- Joins the slewing deck of a 1/14 tracked dump truck to the inner ring of its slew bearing. 120 a year.
- Datum: slew axis, z = 0 at the bearing's lower face, x towards the pinion.
- Bearing 40 x 52 x 7. Inner ring 44.2 outside; outer ring starts at 44.3.
- Below z = 0: a 2 mm plate that clamps the inner ring, with three countersunk M2.5 holes on a 24 mm circle at 90, 210 and 330°.
- Above: deck floor with its underside at z = 17, a 20.03 mm centre hole, and countersunk M3 holes on a 32 mm circle at 60, 120, 180, 240 and 300°.
- Fixed internal gear round the hub from z = 7 to 15, 47 mm across its tooth tips.
- Pinion 13.3 mm across, axis at x = 18.4, from z = 8.7 to 21.2.
- A 7.8 mm slip-ring rotor reaches up to z = 2; its six leads go on up the middle.
- Load: 8 N m of tilt, 3 N m of slewing torque. Outdoors, dusty.

The hub has to fill the middle of the gear and still let the pinion in. It is turned from 6061-T6 bar, so the 40 mm bearing seat and the 20 mm spigot that centres the deck floor share one axis.

Above the seat the body grows to 43.5 mm. That shoulder rests on the inner ring, stays clear of the outer one, and leaves 1.7 mm to the gear's teeth.

The hub's lower face lies at z = 0.2, so the seat is 6.8 mm long and the clamp plate meets the ring before the hub. A ring of this size may be up to 0.12 mm narrower than its 7 mm: on a seat of full length the plate would land on the hub and leave the ring loose by that much. With the narrowest ring, 0.08 mm is still left between plate and hub.

A milled pocket 14 mm wide takes the pinion with 0.35 mm all round and 0.5 mm below. It is open to the side, where the teeth mesh. It also takes the place of a sixth M3 screw, so five hold the floor. If the deck leans away from the pocket with 8 N m, the two screws beside it carry about 110 N each, which is light for M3 threads 6.5 mm deep.

Three M2.5 threads from below, 5 mm deep, end short of the pocket's floor. The 10 mm bore clears the rotor and passes the leads.

The part in FreeCAD (millimetres):

```python
"""Slew hub."""

import math
import FreeCAD as App
import Part
from FreeCAD import Vector

X, Z = Vector(1, 0, 0), Vector(0, 0, 1)
PITCH = {1.6: 0.35, 2: 0.4, 2.5: 0.45, 3: 0.5, 4: 0.7, 5: 0.8, 6: 1}  # metric coarse


def ring(pcd, count, first=0, centre=(0, 0)):
    """Points evenly spaced on a circle."""
    return [polar(centre, pcd / 2, first + 360 * k / count) for k in range(count)]


def polar(start, length, angle):
    return (start[0] + length * math.cos(math.radians(angle)), start[1] + length * math.sin(math.radians(angle)))


SLEW_BEARING, SLEW_BEARING_Z = (40, 52, 7), 87
MODULE = 0.8
RING_TEETH = 60
PINION_TEETH = 14
GEAR_CENTRES = MODULE * (RING_TEETH - PINION_TEETH) / 2
HUB_SCREWS, CLAMP_SCREWS, HUB_SPIGOT = ring(32, 6)[1:], ring(24, 3, 90), 20
RAIL_BOTTOM = 104


def chamfered(profile):
    """The corners of a turned profile in the XZ plane; it is given as (diameter, z), and a third number chamfers the corner."""
    corners, out = [Vector(p[0] / 2, 0, p[1]) for p in profile], []
    for k, (p, here) in enumerate(zip(profile, corners)):
        if len(p) > 2:
            out += [here + (corners[i % len(corners)] - here).normalize() * p[2] for i in (k - 1, k + 1)]
        else:
            out.append(here)
    return out


def turned(profile):
    points = chamfered(profile)
    face = Part.Face(Part.makePolygon(points + points[:1]))
    return face.revolve(Vector(0, 0, 0), Z, 360)


def drilled(d, depth):
    """The profile of a drilled hole, from z = 0 down to its point."""
    return [(0, 0), (d, 0), (d, -depth), (0, -depth - 0.3 * d)]


def tapped(d, depth, pitch=None):
    """A blind thread with the drilled hole below it."""
    pitch = pitch or PITCH[d]
    return [(0, 0), (d, 0), (d, -depth)] + [(a, b - depth) for a, b in drilled(d - pitch, 2.5 * pitch)[1:]]


def holes(profile, points, z, up=False):
    """Holes of one profile, entering at the points at height z, downwards or up."""
    hole = turned(profile)
    if up:
        hole = hole.rotated(Vector(0, 0, 0), X, 180)
    return [hole.translated(Vector(x, y, z)) for x, y in points]


def pocket(x, z, length, width, height):
    """A pocket with a round end centred at x, open towards +x."""
    r = width / 2
    a, b = Vector(x, r, z), Vector(x, -r, z)
    c, d = Vector(x + length, -r, z), Vector(x + length, r, z)
    edges = [
        Part.Arc(a, Vector(x - r, 0, z), b).toShape(),
        Part.LineSegment(b, c).toShape(),
        Part.LineSegment(c, d).toShape(),
        Part.LineSegment(d, a).toShape(),
    ]
    return Part.Face(Part.Wire(edges)).extrude(Vector(0, 0, height))


HUB_H, HUB_SEAT, HUB_POCKET = RAIL_BOTTOM - SLEW_BEARING_Z, SLEW_BEARING[2], (14, 1.2)
HUB_FOOT = 0.2  # above the ring's lower face, so that the plate clamps even a ring 0.12 under width
SLEW_HUB = [(10, HUB_FOOT, 0.5), (SLEW_BEARING[0], HUB_FOOT, 0.4), (SLEW_BEARING[0], HUB_SEAT), (43.5, HUB_SEAT), (43.5, HUB_H, 0.3), (HUB_SPIGOT, HUB_H), (HUB_SPIGOT, HUB_H + 2.5, 0.4), (10, HUB_H + 2.5, 0.5)]

hub = turned(SLEW_HUB)
hub = hub.cut(pocket(GEAR_CENTRES, HUB_SEAT + HUB_POCKET[1], 10, HUB_POCKET[0], HUB_H))
hub = hub.cut(holes(tapped(3, 6.5), HUB_SCREWS, HUB_H) + holes(tapped(2.5, 5), CLAMP_SCREWS, HUB_FOOT, up=True))

result = hub.removeSplitter()
Part.show(result)
```
